A robot's wrist tilts between two cheeks. A reducer carries and locates it on one side; on the other a 6805 ball bearing (25 × 37 × 7) supports its journal. Your part holds that bearing in the cheek.

Measure outward from the wrist's middle plane. The cheek has a bore of 63 up to 42 mm, then a flat seat in a recess 80 across, with eight M4 threads on a 71 circle. A lip seal fills the bore up to 39. The bearing's inner ring is pressed on the journal and lies from 40 to 47. The journal ends at 48.5, where the hub of a pulley on an 8 mm shaft begins; its toothed rim, 22 across, starts at 50.8. The belt's edge runs at 51.3, across your part and its screws.

The bearing carries up to 300 N radially and must not be loaded along its axis. The place is closed and dry. We build 300 wrists a year.

The reducer already locates the wrist, so a second fixed bearing would fight it as parts warm up. The outer ring therefore floats: its seat is 37.02, with 0.5 mm between the ring and the shoulder behind it.

The cap is turned from 6061. Pilot and bearing seat open toward the same end and are cut in one chucking, which keeps the journal in line with the reducer opposite. At 300 N the material is hardly loaded.

The pilot, 62.98 across, reaches from 42 back to 39, where it also keeps the lip seal from creeping out. A 5 mm flange, 79 across, takes eight M4. The bearing's shoulder needs a little more depth, so a boss 46 across goes on to 49. That leaves 1.8 mm to the pulley's rim and 2.3 to the belt. Button heads, 2.2 high, end at 49.2 and pass under the belt too. The 33 mm opening lets pulley hub and journal through.

The model, in FreeCAD:

```python
"""Bearing cap."""

import math

import FreeCAD as App
import Part
from FreeCAD import Vector

LEAD_IN = 0.5
FIT = 0.02  # comes off a pilot's diameter and off the seat of a pressed outer ring; the play of a ring that floats
FLOAT = 0.5  # between a floating ring and the shoulder beside it
CLEARANCE = {3: 3.4, 4: 4.5, 5: 5.5, 6: 6.6, 8: 9, 10: 11}
TILT = dict(body=63, flange=(79, 5), seat=42, case_bolts=(71, 8, 4))
BEARING_6805 = (25, 37, 7)
TRUNNION_BEARING = 40


def polar(r, angle):
    return r * math.cos(math.radians(angle)), r * math.sin(math.radians(angle))


def circle_of(bolts):
    """Spots on a bolt circle (diameter, count, screw), half a step off the x axis."""
    step = 360 / bolts[1]
    return [polar(bolts[0] / 2, step / 2 + k * step) for k in range(bolts[1])]


def spin(points):
    """Revolves a half section (r, z) about the z axis."""
    corners = [Vector(r, 0, z) for r, z in points]
    face = Part.Face(Part.makePolygon(corners + corners[:1]))
    return face.revolve(Vector(0, 0, 0), Vector(0, 0, 1), 360)


CAP_FLANGE_END = TILT["seat"] + TILT["flange"][1]


def make_bearing_cap():
    start, seat, end = TILT["seat"] - 3, TILT["seat"], CAP_FLANGE_END + 2
    shoulder = TRUNNION_BEARING + BEARING_6805[2] + FLOAT
    pilot = (TILT["body"] - FIT) / 2
    flange = TILT["flange"][0] / 2
    boss = (BEARING_6805[1] + 9) / 2
    ring = (BEARING_6805[1] + FIT) / 2
    bore = (BEARING_6805[1] - 4) / 2

    # The half section (r, z), anticlockwise, with a lead-in on each projecting edge.
    cap = spin([
        (ring + LEAD_IN, start),
        (pilot - LEAD_IN, start),
        (pilot, start + LEAD_IN),
        (pilot, seat),
        (flange - LEAD_IN, seat),
        (flange, seat + LEAD_IN),
        (flange, CAP_FLANGE_END - LEAD_IN),
        (flange - LEAD_IN, CAP_FLANGE_END),
        (boss, CAP_FLANGE_END),
        (boss, end - LEAD_IN),
        (boss - LEAD_IN, end),
        (bore + LEAD_IN, end),
        (bore, end - LEAD_IN),
        (bore, shoulder + LEAD_IN),
        (bore + LEAD_IN, shoulder),
        (ring, shoulder),
        (ring, start + LEAD_IN),
    ])

    bolts = TILT["case_bolts"]
    screws = [Part.makeCylinder(CLEARANCE[bolts[2]] / 2, TILT["flange"][1], Vector(x, y, seat))
              for x, y in circle_of(bolts)]
    return cap.cut(screws)


result = make_bearing_cap()
Part.show(result)
```
